Small encoder boards read the shaft angles in a hand controller, and each needs a support that insulates it from the metal face behind and holds its chip at the right distance from a magnet. From the chip's centre, the board's two M2 screws lie at x = -4.5 and +4.5 mm, y = -12 mm, and its edge is at y = -15; the chip stands about 1 mm proud of the board's underside, the magnet lies 0.5 mm below the metal face, and the gap between them should be 1 to 2 mm. The screws are 8 mm long, the board is 1.6 mm thick and the threads in the metal are at least 5.5 mm deep, with twenty-four supports needed a year.

Thickness is the size that matters. At 2 mm the gap is 2 + 0.5 - 1 = 1.5 mm, the middle of the range, so a tenth or two of print error does no harm. The screws then reach 8 - 1.6 - 2 = 4.4 mm into the metal, without bottoming.

One piece carries both screws, so there are no loose washers to drop. It is a flat oval, 15 x 6 mm, with two 2.4 mm holes. It ends flush with the board's edge and stays 9 mm from the chip's centre, which leaves the magnet's side open.

PETG insulates, and a solid print lying flat has even faces. With so few a year, printing needs no tool.

The part in build123d (millimetres):

```python
"""Encoder seat. Insulates an encoder board and sets its gap"""

from build123d import *

CLEAR = {2: 2.4, 2.5: 2.9, 3: 3.4, 4: 4.5, 5: 5.5, 6: 6.6, 8: 9}
ENCODER_HOLES = [(-4.5, -12), (4.5, -12)]
ENCODER_SEAT = 2
TOP = (Align.CENTER, Align.CENTER, Align.MAX)
Z = Vector(0, 0, 1)


def level(z, spots=((0, 0),)):
    return [(x, y, z) for x, y in spots]


def mouths(points, out):
    return Locations(*[Plane(p, z_dir=out).location for p in points])


def drill(points, out, d, depth):
    """Holes that open toward out at the points."""
    with mouths(points, out):
        Cylinder(d / 2, depth, align=TOP, mode=Mode.SUBTRACT)


with BuildPart() as part:
    with BuildSketch():
        with Locations((0, ENCODER_HOLES[0][1])):
            SlotCenterToCenter(2 * ENCODER_HOLES[1][0], 6)
    extrude(amount=ENCODER_SEAT)
    drill(level(ENCODER_SEAT, ENCODER_HOLES), Z, CLEAR[2], ENCODER_SEAT)

result = part.part
```
